This part holds a mower's blade motor and moves 50 mm down from the position given here. Datum: the motor's axis, z above the lawn, in mm.

The motor (0.9 kg, 60 across, 80 long) stands on z = 106. It has a 26 mm boss and six M4 threads on a 48 circle below; three of its screws also hold a guard against your underside at z = 103.

Fixed 8 mm rods at (0, ±62) are free from z = 138 to 230.5. The first guides, through two brass bushes 11 across and 8 long, knurled outside and set in hot; the second only stops turning. A lift nut at (−26, −68) pushes up at z = 209 with up to 120 N; its barrel is 10.2 across, with M3 screws 8 to each side.

The motor's end dips through a wet chassis well, 70 across up to z = 136. A bellows clips round a 69 mm neck at z = 199 to 207. Above it all must stay dry. A home magnet sits at (38, 40). 50,000 a year.

Wet below and dry above calls for one closed wall, so the motor sits in a deep cup moulded in one piece with the arms. The cup is 67 mm across at its foot and widens by 0.6 degrees a side, which lets it leave the mould and still pass the well. An O-ring groove in its floor lies outside the motor's screws, so water that comes up their holes stops there.

A 3 mm plate at z = 209 reaches out to rods, nut and magnet, with ribs 14 mm high from the guide to the cup and about 10 mm at the nut.

The rod's free length is 92.5 mm; less 50 of travel, 42.5 remain for the guide. I use 39, with a bush at each end. Their centres are 31 mm apart and the nut is 26.7 off the rod, so the slide binds only above a friction of 31 / (2 × 26.7) = 0.58. The second rod runs in a slot, 8.5 × 10 mm, which forgives errors in spacing.

Glass-filled polypropylene, injection moulded, is stiff, light and unharmed by wet grass.

The part in CadQuery (millimetres):

```python
"""Motor carrier."""

import math
import cadquery as cq

DECK_X, DECK_Y = 62, 222  # the motor's axis on the mower, measured from the same origin as HOME_MAGNET
WALL = 3
HOME_MAGNET = (100, 262)
PILOT = {2.2: 1.7, 2.9: 2.3, 3.5: 2.8, 4.2: 3.3}  # holes for thread-forming screws
CUP_Z = 103
CUP_D = 67
MOTOR_PCD = 48
CARRIER_Z = 209
BUSHES = (190, 221)
BUSH_D, BUSH_L, MOTOR_RING, MOTOR_GROOVE = 11, 8, (55, 1.5), 1.15
RODS = [(0, -62), (0, 62)]
ROD_D = 8
LEAD_AT = (-26, -68)
NUT_SCREWS = [(-8, 0), (8, 0)]
UP = (0, 0, 1)
DOWN = (0, 0, -1)


def peg(at, d, length, way, draft):
    """A round feature from at along way, d across at its start; it narrows by the draft."""
    end = d / 2 - length * math.tan(math.radians(draft))
    return cq.Workplane(obj=cq.Solid.makeCone(d / 2, end, length, cq.Vector(*at), cq.Vector(*way)))


def round_roots(part, z, radius):
    """Rounds the inside corners where walls stand on, or hang from, the level face at z."""
    level = part.faces("|Z").filter(lambda f: abs(f.Center().z - z) < 0.01).val()
    roots = [edge for wire in level.innerWires() for edge in wire.Edges()]
    return part.newObject(roots).fillet(radius)


def rib(a, b, root, tip, thick=2.2):
    """A drafted rib between the points a and b, from the height root to the height tip."""
    dx, dy = b[0] - a[0], b[1] - a[1]
    length = math.hypot(dx, dy)
    plane = cq.Plane(origin=(*a, root), xDir=(dx, dy, 0), normal=UP)
    return cq.Workplane(plane).center(length / 2, 0).rect(length, thick).extrude(tip - root, taper=0.6)


top, magnet, (guide, steady) = CARRIER_Z + WALL, (HOME_MAGNET[0] - DECK_X, HOME_MAGNET[1] - DECK_Y), RODS

# plate
carrier = cq.Workplane("XY", origin=(0, 0, CARRIER_Z)).circle(47).extrude(WALL)
for (x, y), width in ((guide, 20), (steady, 20), (LEAD_AT, 28), (magnet, 16)):
    arm = (
        cq.Workplane("XY", origin=(x / 2, y / 2, CARRIER_Z))
        .slot2D(math.hypot(x, y) + width, width, math.degrees(math.atan2(y, x)))
        .extrude(WALL)
    )
    carrier = carrier.union(arm)
for corners in (
    [(0, 0), LEAD_AT, guide],
    [(-9.5, guide[1]), (9.5, guide[1]), (36, -22), (-36, -22)],
):
    web = cq.Workplane("XY", origin=(0, 0, CARRIER_Z)).polyline(corners).close().extrude(WALL)
    carrier = carrier.union(web)

# motor cup
carrier = carrier.union(peg((0, 0, CUP_Z), CUP_D, top - CUP_Z, UP, -0.6))
carrier = round_roots(carrier, CARRIER_Z, WALL / 2)

# rod bosses and their ribs
side_rib = rib((5.2, guide[1] + 4), (28.8, -18.8), top - 1, top + 14, 2.6)
carrier = (
    carrier
    .union(peg((*guide, CARRIER_Z + 1), 17, CARRIER_Z + 1 - BUSHES[0], DOWN, 1))
    .union(peg((*guide, CARRIER_Z + 1), 17, BUSHES[1] + BUSH_L - CARRIER_Z - 1, UP, 1))
    .union(peg((*steady, CARRIER_Z + 1), 16, 10, UP, 1))
    .union(side_rib)
    .union(side_rib.mirror("YZ"))
    .union(rib((0, 33), (0, steady[1] - 6), top - 1, top + 7, 2.4))
)
carrier = round_roots(carrier, top, 1.2)
carrier = (
    carrier
    .union(rib((LEAD_AT[0] * 0.44, LEAD_AT[1] * 0.44), (LEAD_AT[0] * 0.83, LEAD_AT[1] * 0.83), top - 1, top + 10, 2.4))
    .union(rib((LEAD_AT[0] * 0.8, LEAD_AT[1] * 0.8), (-6.5, guide[1] + 2), top - 1, top + 9.5, 2.4))
)

# magnet boss; its root and the guide boss's root are rounded under the plate
carrier = carrier.union(peg((*magnet, CARRIER_Z + 1), 6.8, 6, DOWN, 1))
carrier = (
    carrier.edges("%CIRCLE")
    .filter(lambda e: e.IsClosed() and abs(e.Center().z - CARRIER_Z) < 0.01 and e.radius() < 10)
    .fillet(1.2)
)

# inside of the cup, with the motor's holes
carrier = carrier.cut(peg((0, 0, CUP_Z + WALL), CUP_D - 6.4, 130, UP, -0.6).faces("<Z").edges().fillet(0.8))
carrier = carrier.cut(cq.Workplane("XY", origin=(0, 0, CUP_Z - 1)).circle(26.1 / 2).extrude(5))
carrier = carrier.cut(
    cq.Workplane("XY", origin=(0, 0, CUP_Z - 1)).polarArray(MOTOR_PCD / 2, 30, 360, 6).circle(4.5 / 2).extrude(5)
)
groove = (
    cq.Workplane("XY", origin=(0, 0, CUP_Z + WALL - MOTOR_GROOVE))
    .circle((MOTOR_RING[0] + 3.8) / 2)
    .circle((MOTOR_RING[0] - 0.4) / 2)
    .extrude(MOTOR_GROOVE)
    .faces("<Z").edges().fillet(0.4)
)
carrier = carrier.cut(groove)  # O-ring under the motor, outside its screws

# bushes and the rod's clearance between them
for z, way, back in ((BUSHES[0], UP, DOWN), (BUSHES[1] + BUSH_L, DOWN, UP)):
    carrier = carrier.cut(peg((*guide, z), BUSH_D + 0.05, BUSH_L, way, 0.52))
    carrier = carrier.cut(peg((*guide, CARRIER_Z), ROD_D + 1, abs(z - CARRIER_Z), back, -0.52))

# slot for the steady rod
steady_slot = (
    cq.Workplane(cq.Plane(origin=(*steady, CARRIER_Z + 11), xDir=(1, 0, 0), normal=DOWN))
    .placeSketch(cq.Sketch().rect(8.5, 10).vertices().fillet(4))
    .extrude(11, taper=0.52)
)
carrier = carrier.cut(steady_slot)

# lead screw and its nut
lead = cq.Workplane("XY", origin=(*LEAD_AT, CARRIER_Z - 1))
carrier = carrier.cut(lead.circle(10.4 / 2).extrude(WALL + 2))
nut_holes = cq.Workplane("XY", origin=(*LEAD_AT, CARRIER_Z - 1)).pushPoints(NUT_SCREWS).circle(3.3 / 2).extrude(WALL + 2)
carrier = carrier.cut(nut_holes)

carrier = carrier.cut(peg((*magnet, top), PILOT[2.9], 8, DOWN, 0.52))

result = carrier
```
